This is the base of a bench hot plate: it carries the inner units and closes the bottom and rear of the housing. 200 a year.

Datum: plate axis, x to the rear, z from the floor's underside.
- Housing walls inside: x -200.5 to 138.5, y ±125.5, outer corner radius 18. Rear opening 180 wide, up to z 92.
- M4 side screws: x -140 and 80, z 10. Allow for 10 kg hanging on these four when the unit is lifted.
- Feet, M4: x -178 and 116, y ±107.
- Posts, M4 from below: (±91, ±91).
- Lift, M4: x -70 and -22, y ±55.
- Heat sink, M4: x 66, y 22.5 and -50.5.
- Control board: 70 x 90 centres about (-146, 52).
- Power supply, M3: (-143, -94), (-113, -14). Relay, M3: (-41, -95), (1, -95).
- Valves, M3 from below: (41, 78), (59, 66), (41, 50), (59, 38).
- Earth points, M4: (45, -100), (45, -82).
- Cable ties, a pair of slots each: (-65, 108), (45, 108), (-60, -108).
- Rear: mains inlet 27.5 x 31.5 at y -68, z 66; 60 mm fan at y -14, z 50; M12 ports at y 72 and 44, z 15.5; M14 port at y 72, z 79.
- Part of the fan's air leaves through the floor.
- Both sides are painted; the shop folds up to 2 mm.

The inner units stand on one floor, and mains and ports share one rear face, so I make both from a single sheet: steel DC01, 1.52 mm, laser cut, folded and powder coated. It needs no tooling and stays under the 2 mm limit.

Three edges turn up 20 mm. That stiffens the floor and gives the side screws at z 10 a flange to hold. The weight lies near the plate axis, so the rear pair takes the most, about 100 N x 140 / 220 = 64 N: only 32 N a screw. The fourth edge rises 100 mm as the rear panel. At 200 mm wide it overlaps the housing's opening by 10 mm a side, and by 8 mm above.

The floor is 250.2 mm across the flanges, which leaves 0.4 mm a side for the paint. Corner reliefs separate the folds, so no corner is welded. Threads come from pressed-in nuts, studs and standoffs, since 1.52 mm holds only two turns of M4. The two earth studs go in before the coat, and they and the floor under their lugs are masked, since powder insulates. Two blocks of ten slots, 32 x 4 mm, let the fan's air out through the floor.

CAD program (CadQuery, mm):

```python
"""Chassis. Floor with three low flanges and the rear panel.
Here z counts from the bench under the feet: the floor's underside, the brief's z 0, is at z 12"""

from math import cos, radians, sin
import cadquery as cq

T = 1.52
CLEAR = {3: 3.4, 4: 4.5, 5: 5.5}
CLINCH = {3: 4.2, 4: 5.4, 5: 6.4}
RELIEF = 2
FRONT, REAR, WIDTH, CORNER = -202, 140, 254, 18
FOOT_H = 12
SIDE_X, SIDE_Z = (-140, 80), 22
FEET = [(x, y) for x in (-178, 116) for y in (-107, 107)]
PLATE_SCREWS = 182
BRACKET_X = -46
BRACKET_L = 68
BRACKET_W = 90
BRACKET_FOOT = 18
FLOOR_TIES = [(-65, 108), (45, 108), (-60, -108)]
CHASSIS_GAP, COATS = 0.6, 0.4  # the side flanges bear on the housing's walls, which spring to suit
FLANGE_H, FLANGE_L, PANEL_W, PANEL_H = 20, 260, 200, 100
PCB_AT = (-146, 52)
PCB_HOLES = (70, 90)
SUPPLY_AT, SUPPLY_HOLES = (-128, -54), [(-15, -40), (15, 40)]
RELAY_AT, RELAY_HOLES = (-20, -95), [(-21, 0), (21, 0)]
SINK_AT = (66, -14)
SINK_W = 62
SINK_FOOT = 11
VALVE_X, GAS_Y, GAS_RISE, VALVE_HOLES = 50, (72, 44), 14, [(-9, 6), (9, -6)]  # nitrogen, vacuum
EXHAUST_Z = 91
FAN_Y, FAN_Z, FAN_HOLES = -14, 62, 50
INLET_Y, INLET_Z, INLET_CUT = -68, 78, (27.5, 31.5)
EARTH_STUDS = [(45, -100), (45, -82)]  # the first takes the supply's earth alone
FLOOR = FOOT_H + T
MIDDLE = (FRONT + REAR) / 2
PANEL_X = REAR - T - CHASSIS_GAP


def corners(length, width):
    return [(a * length / 2, b * width / 2) for a in (-1, 1) for b in (-1, 1)]


def polar(radius, *angles):
    return [(radius * cos(radians(a)), radius * sin(radians(a))) for a in angles]


def shifted(at, points):
    return [(at[0] + x, at[1] + y) for x, y in points]


def column(at, pitch, count):
    return shifted(at, [(0, pitch * (i - (count - 1) / 2)) for i in range(count)])


POSTS = corners(PLATE_SCREWS, PLATE_SCREWS)
BRACKET_HOLES = shifted((BRACKET_X, 0), corners(BRACKET_L - 20, BRACKET_W + BRACKET_FOOT + 2))
SINK_HOLES = polar((SINK_W + SINK_FOOT) / 2, 90, 270)
FLOOR_SCREWS = BRACKET_HOLES + shifted(SINK_AT, SINK_HOLES)
UNIT_SCREWS = shifted(SUPPLY_AT, SUPPLY_HOLES) + shifted(RELAY_AT, RELAY_HOLES)
VALVE_SCREWS = [p for y in GAS_Y for p in shifted((VALVE_X, y), VALVE_HOLES)]
PCB_POSTS = shifted(PCB_AT, corners(*PCB_HOLES))

GAS_PORTS = [(y, FLOOR + GAS_RISE) for y in GAS_Y]
EXHAUST = (GAS_Y[0], EXHAUST_Z)
FAN_SEATS = shifted((FAN_Y, FAN_Z), corners(FAN_HOLES, FAN_HOLES))


def channel(plane, width, left, right, t):
    """A folded U section by its outside sizes, with a height for each side; the inner radius is t."""
    w = width / 2
    return (
        cq.Workplane(plane, origin=(MIDDLE, 0, FOOT_H))
        .moveTo(-w, left)
        .lineTo(-w, 2 * t)
        .tangentArcPoint((2 * t, -2 * t))
        .lineTo(w - 2 * t, 0)
        .tangentArcPoint((2 * t, 2 * t))
        .lineTo(w, right)
        .lineTo(w - t, right)
        .lineTo(w - t, 2 * t)
        .tangentArcPoint((-t, -t))
        .lineTo(-w + 2 * t, t)
        .tangentArcPoint((-t, t))
        .lineTo(-w + t, left)
        .close()
    )


inset = T + CHASSIS_GAP
length, width = REAR - FRONT - 2 * inset, WIDTH - 2 * (T + COATS)

# floor, cut back where the flanges fold up
middle = cq.Workplane("XY", origin=(MIDDLE, 0, FOOT_H))
chassis = middle.rect(length, WIDTH - 2 * inset).extrude(T).edges("|Z").fillet(CORNER - inset)
for places, size in (
    ([(0, -width / 2), (0, width / 2)], (FLANGE_L + 2 * RELIEF, 6 * T)),
    ([(-length / 2, 0), (length / 2, 0)], (6 * T, PANEL_W + 2 * RELIEF)),
):
    notches = cq.Workplane("XY", origin=(MIDDLE, 0, FOOT_H)).pushPoints(places).rect(*size).extrude(T)
    chassis = chassis.cut(notches)

# side flanges, then front flange and rear panel
chassis = chassis.union(channel("YZ", width, FLANGE_H, FLANGE_H, T).extrude(FLANGE_L / 2, both=True))
chassis = chassis.union(channel("XZ", length, FLANGE_H, PANEL_H, T).extrude(PANEL_W / 2, both=True))

# holes in the floor
floor = cq.Workplane("XY", origin=(0, 0, FOOT_H))
for d, places in (
    (CLINCH[4], FEET + FLOOR_SCREWS),
    (CLINCH[3], PCB_POSTS + UNIT_SCREWS),
    (4, EARTH_STUDS),
    (CLEAR[4], POSTS),
    (CLEAR[3], VALVE_SCREWS),
):
    chassis = chassis.cut(floor.pushPoints(places).circle(d / 2).extrude(T))
outlets = column((FEET[0][0], SUPPLY_AT[1]), 8, 10) + column(PCB_AT, 8, 10)  # air outlets
chassis = chassis.cut(floor.pushPoints(outlets).slot2D(32, 4).extrude(T))
ties = [p for at in FLOOR_TIES for p in column(at, 7, 2)]
chassis = chassis.cut(floor.pushPoints(ties).slot2D(6, 2).extrude(T))

# holes in the rear panel
panel = cq.Workplane("YZ", origin=(PANEL_X, 0, 0))
for row, slot in enumerate((30, 46, 54, 56, 54, 46, 30), -3):  # air inlet
    chassis = chassis.cut(panel.pushPoints([(FAN_Y, FAN_Z + 7 * row)]).slot2D(slot, 4).extrude(-T))
chassis = chassis.cut(panel.pushPoints([(INLET_Y, INLET_Z)]).rect(*INLET_CUT).extrude(-T))
for places, d in ((FAN_SEATS, CLEAR[4]), (GAS_PORTS, 12.3), ([EXHAUST], 14.3)):
    chassis = chassis.cut(panel.pushPoints(places).circle(d / 2).extrude(-T))

# holes through both side flanges
chassis = chassis.cut(
    cq.Workplane("XZ")
    .pushPoints([(x, SIDE_Z) for x in SIDE_X])
    .circle(CLINCH[4] / 2)
    .extrude(WIDTH / 2, both=True)
)

result = chassis
```
